Cover over a rover's traction battery, which also carries three small boxes on stick-on pads.

- Datum: x right and y forward from the middle of the rear axle.
- Chassis: flat top edges with screw bosses for 2.9 mm screws at x ±44, y 51.5 and 108.5. Two walls across the chassis support the cover at y 55 and 105.
- Boxes on top (middle; size in x × y): switch (−63, 72; 28 × 26), receiver (−35, 74; 25 × 32), control box (12, 84; 44 × 54).
- Behind, a tower's foot fills the space up to y = 47. In front, a pedestal begins at y = 115.
- Load: a thumb on the switch, 10 N; the boxes weigh little.
- It comes off for service.
- 45 °C, damp. Five a year.

Everything that this cover meets is flat, so it is a flat plate: 3 mm ABS sheet, cut on a CNC router straight from the drawing. A laser won't do: it melts the edges of ABS and drives hydrogen cyanide out of it. ABS holds its shape at 45 °C, hardly swells in damp air and takes adhesive pads well.

The thumb on the switch is the largest load, and 3 mm bears it easily. Between the two walls the span is about 50 mm, so 10 N gives 125 N mm. On a strip as wide as the switch, 28 × 3² / 6 = 42 mm³, that is 3 MPa.

The plate runs from x −82 to 52 and from y 47.5 to 113. That holds all three boxes whole and stays 2 mm clear of the pedestal and 0.5 mm clear of the tower's foot. The screws have only 0.2 mm of play each way in their holes, so with the rear edge at y = 47, right against the foot, a foot that sits slightly too far forward would keep them from their bosses. The gap still leaves 2.35 mm of plate behind the holes. Four 3.3 mm holes pass the screws, and the corners are rounded to 4 mm for the hands that lift it off.

The model, in build123d:

```python
"""Battery deck."""

from build123d import *

CLEAR = 3.3
DECK_X, DECK_Y, DECK_T = (-82, 52), (47.5, 113), 3  # the rear edge stays 0.5 clear of the tower's foot
DECK_SCREWS = [(x, y) for x in (-44, 44) for y in (51.5, 108.5)]
Z = Vector(0, 0, 1)
CUT = Mode.SUBTRACT
ON_FLOOR = (Align.CENTER, Align.CENTER, Align.MIN)


def rod(start, way, d, length, mode=Mode.ADD):
    """A cylinder from start along way."""
    with Locations(Plane(start, z_dir=way)):
        Cylinder(d / 2, length, align=ON_FLOOR, mode=mode)


def bore(start, way, d, depth):
    rod(start, way, d, depth, CUT)


def pad(size, radius, z=0, at=(0, 0), mode=Mode.ADD):
    """A block with round upright corners, standing on z."""
    with BuildSketch(Plane.XY.offset(z)) as sketch:
        with Locations(at):
            RectangleRounded(size[0], size[1], radius)
    extrude(sketch.sketch, size[2], mode=mode)


with BuildPart() as deck:
    pad((DECK_X[1] - DECK_X[0], DECK_Y[1] - DECK_Y[0], DECK_T), 4, at=(sum(DECK_X) / 2, sum(DECK_Y) / 2))
    for x, y in DECK_SCREWS:
        bore((x, y, 0), Z, CLEAR, DECK_T)

result = deck.part
```
